When a lift mast is set up, the fitter needs a clear mark on its middle stage that shows, from behind, where that stage stands.

The mark sits on the rear face of a cross-tie 140 mm high. Two M8 threads are ready in it, level with each other and 120 mm apart, 50 mm above the tie's lower edge. The mark must:
- show one height and the middle between the two threads at a glance;
- stay within the tie's face;
- keep clear of the outer stage's ties, which pass 38 mm behind this face;
- come off for repainting of the mast, and go back in the same place.

It carries no load but its own weight, indoors. 40 are needed a year.

A flat plate with a point shows both things asked for: the tip marks the height, and its place midway between the screws marks the middle.

The plate is 156 mm wide and 44 mm high round the screws, which leaves 18 mm beyond each hole's centre. From its upper edge a triangle 50 mm wide rises to a tip about 54 mm above the screws. The tie goes on for 90 mm there, so the point stays against its face. The tip and the outer corners are rounded to 6 mm, so nobody gets cut on them.

Mild steel of 6 mm stays flat under the screw heads. With low heads of 4.4 mm the mark stands out by about 10 mm, well inside the 38. It is laser-cut and zinc-plated, and so stands out against a painted mast. The holes are 9 mm for M8, which leaves half a millimetre a side for levelling.

The part in CadQuery (millimetres):

```python
"""Stage target."""

import cadquery as cq

CLEAR = {3: 3.4, 4: 4.5, 5: 5.5, 6: 6.6, 8: 9, 10: 11, 12: 13.5, 16: 17.5, 20: 22}  # ISO 273, medium

target = (
    cq.Workplane("XY")
    .polyline([(78, -22), (78, 22), (25, 22), (0, 58), (-25, 22), (-78, 22), (-78, -22)])
    .close()
    .extrude(6)
    .edges("|Z and (>X or <X or >Y)")
    .fillet(6)
    .faces(">Z")
    .workplane(origin=(0, 0, 6))
    .pushPoints([(60, 0), (-60, 0)])
    .hole(CLEAR[8])
)

result = target
```
